The sole for a small robot whose ankle only tilts fore and aft: when the leg leans sideways, the foot itself has to roll. Datum: the ankle axis at the foot's middle plane; x forward, depths downward.
- The ground is 78 mm down.
- Inside lies a stiff bar with rounded ends, 20 mm wide, from x −41 to 97 and 53 to 69 mm down. The sole is bonded to it.
- Beside the bar, on one side, an upright plate reaches 67.5 mm down, from x −24 to 45. On the other side are washers and nuts to 67 mm down, from x −21 to 41. Left and right feet swap these sides but use the same sole.
- Stay within 160 mm long and 40 wide.
- Load: landings of 811 N; it must grip a dry mat and cushion.
- Four a year.

Rolling sideways calls for a rod more than a slab. The sole is 148 × 36 mm with round ends, and its lower edges have a 13 mm radius, which leaves a flat only 10 mm wide. Lengthwise an arch rises 2.5 mm between heel and toe, so the foot stands on its two ends. Under 811 N the arch flattens and spreads the load.

Solid rubber of about 60 Shore A grips and gives. There are 9 mm of it under the bar near heel and toe, 6.5 at the top of the arch, about 8 at the sides and 5 beyond the bar's ends, thinning to 4 round their lower corners. The bar's bed is 0.1 mm wider all round for glue.

From x −25 to 46 both side walls are cut down to 68.1 mm, 0.6 below the plate. Doing this on both sides makes one shape fit either foot, so one mould is enough. It parts at the sole's widest line, and the ends of the cut-downs lean 5 degrees so that the mould halves shut without scraping.

The part in CadQuery (millimetres):

```python
"""Sole. The origin is on the ankle axis at the foot's middle plane: x forward, y down, z across the foot."""

import math
import cadquery as cq

ANKLE_HEIGHT = 78
HEEL, TOE, SOLE_W, SOLE_T, SOLE_ROUND = -46, 102, 36, 23, 13
SOLE_Y = 67.5  # lower edge of the foot plate
SPINE_W, SPINE_X, SPINE_Y = 20, (HEEL + 5, TOE - 5), (53, 69)
ARCH, ARCH_RISE = (-8, 64), 2.5
SOLE_FLATS, SOLE_FLATS_Y, SHUT_OFF = (-25, 46), SOLE_Y + 0.6, 5  # their ends lean by the angle at which the mould shuts


def sole_body():
    """A rounded rod on which the foot rolls sideways, arched between heel and toe."""
    body = (
        cq.Workplane("XZ", origin=((HEEL + TOE) / 2, ANKLE_HEIGHT, 0))
        .slot2D(TOE - HEEL, SOLE_W)
        .extrude(SOLE_T)
        .faces(">Y").edges().fillet(SOLE_ROUND)
        .faces("<Y").edges().fillet(7)
    )
    ends = [(x, ANKLE_HEIGHT + 0.5) for x in ARCH]
    arch = (
        cq.Workplane("XY")
        .moveTo(*ends[0])
        .threePointArc((sum(ARCH) / 2, ANKLE_HEIGHT - ARCH_RISE), ends[1])
        .close()
        .extrude(SOLE_W, both=True)
    )
    return body.cut(arch)


def sole_hollows():
    """The spine's bed, and the flats beside it for the foot plate and the nuts."""
    bed = (
        cq.Workplane("XZ", origin=(sum(SPINE_X) / 2, SPINE_Y[1], 0))
        .slot2D(SPINE_X[1] - SPINE_X[0] + 0.2, SPINE_W + 0.2)
        .extrude(SOLE_T)
    )
    (start, end), lean = SOLE_FLATS, SOLE_T * math.tan(math.radians(SHUT_OFF))
    flats = (
        cq.Workplane("XY")
        .polyline([
            (start, SOLE_FLATS_Y),
            (end, SOLE_FLATS_Y),
            (end + lean, SOLE_FLATS_Y - SOLE_T),
            (start - lean, SOLE_FLATS_Y - SOLE_T),
        ])
        .close()
        .extrude(SOLE_W, both=True)
    )
    return bed.union(flats)


result = sole_body().cut(sole_hollows())
```
